As the driven half of a parallel pair, this bar swings a quadcopter's arm 72° down from level. From its root pivot, a 3 mm pin turning in lugs 11.3 mm apart inside and 18 mm outside, a gear 11 mm wide grips it in a slot 6 mm high, ends 8.8 mm out and is cross-drilled 2 mm at 5.5 mm; a connector's 11 mm tongue turns on a second 3 mm pin 100 mm out; and the lower bar of the pair, 6 mm high, runs 7.5 mm below. A 4 mm motor lead is tied along one side at 30 and 43 mm. The drive gives 0.74 N m, but a hard landing can put 75 N on the tip; forty bars are made a year.

The landing decides the material. With 75 N at the tip, a solid bar of 18 × 6 mm in tough plastic would see over 60 MPa near the root and yield. I mill it from 7075, which yields near 500 MPa and lets me take metal out again.

The bar is a channel, open downward, with 1.25 mm sides and a 1 mm web, pierced by two windows of 23 × 10 mm. At the inner window's edge the stress is 75 × 76/19 = 300 MPa. The inner window also lets both lead ties pass round the rail.

At 6 mm high it clears the lower bar by 1.5 mm. The root is 10.8 mm wide, to pass between the lugs, and 5.94 mm high, so that it always slips into the gear's slot; a pin through both takes up the play. The fork is 11.3 mm wide and locates the connector sideways. Both pins are pressed in lightly, in 2.99 mm bores, because only 1.5 mm of metal surrounds them.

The model, in FreeCAD:

```python
"""Upper talon bar. The driven bar: a narrow root for its gear, two windows, and the fork that locates the connector sideways."""

import FreeCAD as App
import Part
from FreeCAD import Vector

TALON = 100  # pin to pin
BAR_W, BAR_H = 18, 6
TONGUE = 11
PLAY = 0.3
FORK = TONGUE + PLAY
PIN_D = 3
LEAD_IN = 0.3
EYE_BORE = PIN_D - 0.01  # a light press for the m6 dowels in the upper talon bar's thin eyes
SHOULDER, ROOT_W = 10, 10.8  # where the upper talon bar widens, and its width inside the gear
ROOT_H = BAR_H - 0.06  # a slip fit in the gear's slot; the spring pin takes up the play
TALON_WINDOWS, TALON_WINDOW = (35.5, 69.5), (23, 10)
MILL_R, TALON_FORK = 2.2, 8.5  # inside corners of the upper talon bar, and a fork deep enough for them
CHANNEL_X, CHANNEL, WEB = 51.5, (76, 15.5), 1  # the bar is a channel, open downward
GEAR_PIN_X = 5.5
GEAR_PIN_D = 2


def slot(a, b, radius):
    """The outline round two equal circles."""
    along = (b - a).normalize() * radius
    up = Vector(-along.z, 0, along.x)
    return Part.Face(Part.Wire([
        Part.LineSegment(a + up, b + up).toShape(),
        Part.Arc(b + up, b + along, b - up).toShape(),
        Part.LineSegment(b - up, a - up).toShape(),
        Part.Arc(a - up, a - along, a + up).toShape(),
    ]))


def pin_bore(width, d):
    """Cutter for a reamed hinge hole along y, with a lead-in at both mouths."""
    r, half = d / 2, width / 2
    y = Vector(0, 1, 0)
    bore = Part.makeCylinder(r, width - 2 * LEAD_IN, Vector(0, LEAD_IN - half, 0), y)
    return bore.multiFuse([
        Part.makeCone(r + LEAD_IN, r, LEAD_IN, Vector(0, -half, 0), y),
        Part.makeCone(r, r + LEAD_IN, LEAD_IN, Vector(0, half - LEAD_IN, 0), y),
    ])


def talon_outline(height=BAR_H):
    return slot(Vector(0, 0, 0), Vector(TALON, 0, 0), height / 2)


def talon_bar(width, height=BAR_H):
    """The talon outline, extruded to a width centred on y = 0."""
    return talon_outline(height).translated(Vector(0, -width / 2, 0)).extrude(Vector(0, width, 0))


def pocket(x, length, width, bottom, top):
    """Cutter for a milled pocket centred on (x, 0), with round corners."""
    box = Part.makeBox(length, width, top - bottom, Vector(x - length / 2, -width / 2, bottom))
    corners = [e for e in box.Edges if e.BoundBox.ZLength > (top - bottom) / 2]
    return box.makeFillet(MILL_R, corners)


root = talon_bar(ROOT_W, ROOT_H)
wide = talon_bar(BAR_W).cut(
    Part.makeBox(2 * SHOULDER, 2 * BAR_W, 2 * BAR_H, Vector(-SHOULDER, -BAR_W, -BAR_H))
)
bar = root.fuse(wide).removeSplitter()

bar = bar.cut(pocket(CHANNEL_X, *CHANNEL, -BAR_H, BAR_H / 2 - WEB))
for x in TALON_WINDOWS:
    bar = bar.cut(pocket(x, *TALON_WINDOW, -BAR_H, BAR_H))
bar = bar.cut(pocket(TALON, 2 * TALON_FORK, FORK, -BAR_H, BAR_H))
bar = bar.cut(Part.makeCylinder(GEAR_PIN_D / 2, 2 * BAR_H, Vector(GEAR_PIN_X, 0, -BAR_H)))

bar = bar.cut(pin_bore(BAR_W, EYE_BORE).translated(Vector(TALON, 0, 0)))
bar = bar.cut(pin_bore(ROOT_W, EYE_BORE))

result = bar
Part.show(result)
```
